Output shaft of a picker's wrist: it turns the gripper 90° and carries it. Heights are from the rack's centreline, upward positive.
- Rack: module 1, 20° pressure angle, pitch line 9 mm from the shaft's axis, 14.1 mm of travel.
- Lower bearing 6001 (12 × 28 × 8) at −22 to −14, held from below; it must carry the hanging weight.
- Upper bearing 608 (8 × 22 × 7) at 12 to 19, pressed on from above after the shaft has come in from below through a 22 mm bore.
- Gripper clamp: 12 mm bore, −51 to −29, with an M4 set screw at −44 that must keep it from falling if the clamp loosens. The gripper's body stops on the shaft's end at −51.
- Side force 154 N at −216; torque 1.4 N m.
- 400 a year.

Bending at the lower bearing settles the material. 154 N acts 198 mm below that bearing's middle, 30.5 N m, which is 180 MPa in a 12 mm shaft. Heat-treatable 42CrMo4 takes that, and its teeth wear well.

The pinion is part of the shaft. A quarter turn of 9 mm radius matches the rack's travel, so it has 18 teeth of module 1, 14 mm wide. Its 20 mm tip circle passes the 22 mm bore. The necks beside it are 15 and 10 mm, both under the 15.5 mm root circle, so the hob runs out freely.

The 15 mm neck is also the shoulder that rests on the 6001's inner ring and hangs the gripper's weight there. The upper seat is 8 mm, with a shoulder at 12 for the 608.

Below, the 12 mm seat runs on to −51 for the clamp. A groove at −44, 10 mm in diameter and 4.2 mm wide, catches the set screw.

The part in CadQuery (millimetres):

```python
"""Pinion shaft."""

import math
import cadquery as cq

LEAD_IN = 0.5
WRIST_Z = 328
MODULE = 1
TEETH = 18
PINION_R = MODULE * TEETH / 2
WRIST_R = 22
LOW_BEARING, TOP_BEARING, TOP_BEARING_Z, PINION_HALF = (12, 28, 8), (8, 22, 7), 12, 7  # 6001 and 608: 154 N at the jaws put 910 N on the 608, which is rated 1370
CLAMP_Z = 277
KEEP_Z, KEEP_GROOVE = 7, (10, 4.2)  # the clamp's set screw, and its groove in the wrist shaft


def polar(r, degrees):
    return r * math.cos(math.radians(degrees)), r * math.sin(math.radians(degrees))


def half_section(steps):
    """The sketch to revolve about z, from (diameter, z) corners."""
    return cq.Workplane("XZ").polyline([(d / 2, z) for d, z in steps]).close()


def solid_of(steps):
    return half_section([(0, steps[0][1]), *steps, (0, steps[-1][1])])


def ring_groove(d, z0, z1):
    return [(d, z0), (d + 10, z0), (d + 10, z1), (d, z1)]


BACKLASH = 0.08
PINION_END = CLAMP_Z - WRIST_Z  # the gripper's barrel stops on it
PINION_GROOVE = (KEEP_GROOVE[0], PINION_END + KEEP_Z - KEEP_GROOVE[1] / 2, PINION_END + KEEP_Z + KEEP_GROOVE[1] / 2)
LOW_SEAT, TOP_SEAT = LOW_BEARING[0] + 0.01, TOP_BEARING[0] + 0.005
PINION = [(LOW_SEAT - 1, PINION_END), (LOW_SEAT, PINION_END + LEAD_IN), (LOW_SEAT, LOW_BEARING[2] - WRIST_R), (15, LOW_BEARING[2] - WRIST_R),
          (15, -PINION_HALF), (2 * (PINION_R + MODULE), -PINION_HALF), (2 * (PINION_R + MODULE), PINION_HALF), (10, PINION_HALF), (10, TOP_BEARING_Z),
          (TOP_SEAT, TOP_BEARING_Z), (TOP_SEAT, TOP_BEARING_Z + TOP_BEARING[2] - LEAD_IN), (TOP_SEAT - 1, TOP_BEARING_Z + TOP_BEARING[2])]


def tooth_gap():
    """One gap between involute teeth, about the x axis."""
    base, root = PINION_R * math.cos(math.radians(20)), PINION_R - 1.25 * MODULE
    involute = lambda r: math.sqrt(max(r * r / base ** 2 - 1, 0)) - math.acos(min(base / r, 1))
    half = lambda r: math.degrees(math.pi / TEETH / 2 + BACKLASH / 2 / PINION_R + involute(r) - involute(PINION_R))
    radii = [base + (PINION_R + 1.2 * MODULE - base) * k / 5 for k in range(6)]
    low, high = [[polar(r, side * half(r)) for r in radii] for side in (-1, 1)]
    return (
        cq.Workplane("XY")
        .moveTo(*low[0])
        .spline(low[1:], includeCurrent=True)
        .lineTo(*high[-1])
        .spline(high[-2::-1], includeCurrent=True)
        .lineTo(*polar(root, half(root)))
        .lineTo(*polar(root, -half(root)))
        .close()
        .val()
    )


gap = tooth_gap()
gaps = (
    cq.Workplane("XY")
    .polarArray(0, 180 / TEETH, 360, TEETH)
    .eachpoint(lambda loc: gap.moved(loc), True)
    .extrude(PINION_HALF, both=True, combine=False)
)

result = (
    solid_of(PINION).revolve()
    .cut(half_section(ring_groove(*PINION_GROOVE)).revolve())
    .cut(gaps)
)
```
